The load deck of a small tracked carrier stands on four uprights. Design one of them; all four are the same.

Heights are from the top of the lower beam.
- The beam is 40 mm wide with a flat top, its edges rounded by 5 mm.
- The deck rail runs parallel above it, also 40 mm wide and on the same centre line. Its underside is at 275 mm, its axis at 295 mm.
- The deck carries 300 kg. If it is badly loaded, two uprights take all of it: 1.5 kN each.
- In a collision each upright takes 740 N sideways at the rail's axis, with the foot held by the beam.
- Outdoor use, hosed down. The joints are never undone.
- 1,200 uprights a year.

The side force decides, not the weight. At the foot it gives 740 N x 295 mm = 218 N m. In a 40 x 40 x 2 square tube that is about 63 MPa, and the 1.5 kN on 300 mm² of section adds only 5. S235 yields at 235 MPa, so rough use has room.

A square tube resists equally fore and aft and sideways, which a flat bar wouldn't. At 40 mm its sides are flush with beam and rail.

Each post is one saw cut to 275 mm and one drilled hole. The hole is 5 mm across, through one wall, 25 mm from the lower end. Without it the air shut in by the second weld would blow through the molten seam.

Left open, the hole is a fault on a carrier that is hosed down. Its lower edge is 22.5 mm above the foot, so water that gets in stands that deep on bare steel, just where the bending is greatest. So a push-in rubber plug for a 5 mm hole in a 2 mm wall closes each one, once the frame is painted and the post is dry inside. The plug is a bought piece; the model is of the post alone.

The model, in OpenSCAD:

```openscad
// Post. It lies along x, centred on its middle, with its lower end at -x. DECK_TOP and BEAM_Z are heights above the ground.

$fn = 96;

TUBE = 40;
DECK_WALL = 2;
DECK_CORNER = 4;
DECK_TOP = 450;
BEAM_Z = 115;
BEAM_TOP = BEAM_Z + TUBE / 2;
POST_L = DECK_TOP - TUBE - BEAM_TOP;
// lets the air out while welding, and is plugged after painting; VENT_AT is from the lower end
VENT_D = 5;
VENT_AT = 25;

module rounded_square(size, corner) {
    offset(r = corner)
        square(size - 2 * corner, center = true);
}

module tube_section(size, wall, corner) {
    difference() {
        rounded_square(size, corner);
        rounded_square(size - 2 * wall, corner - wall);
    }
}

difference() {
    rotate([90, 0, 90])
        linear_extrude(height = POST_L, center = true)
            tube_section(TUBE, DECK_WALL, DECK_CORNER);

    translate([VENT_AT - POST_L / 2, -TUBE / 2, 0])
        rotate([90, 0, 0])
            cylinder(h = 4 * DECK_WALL, d = VENT_D, center = true);
}
```
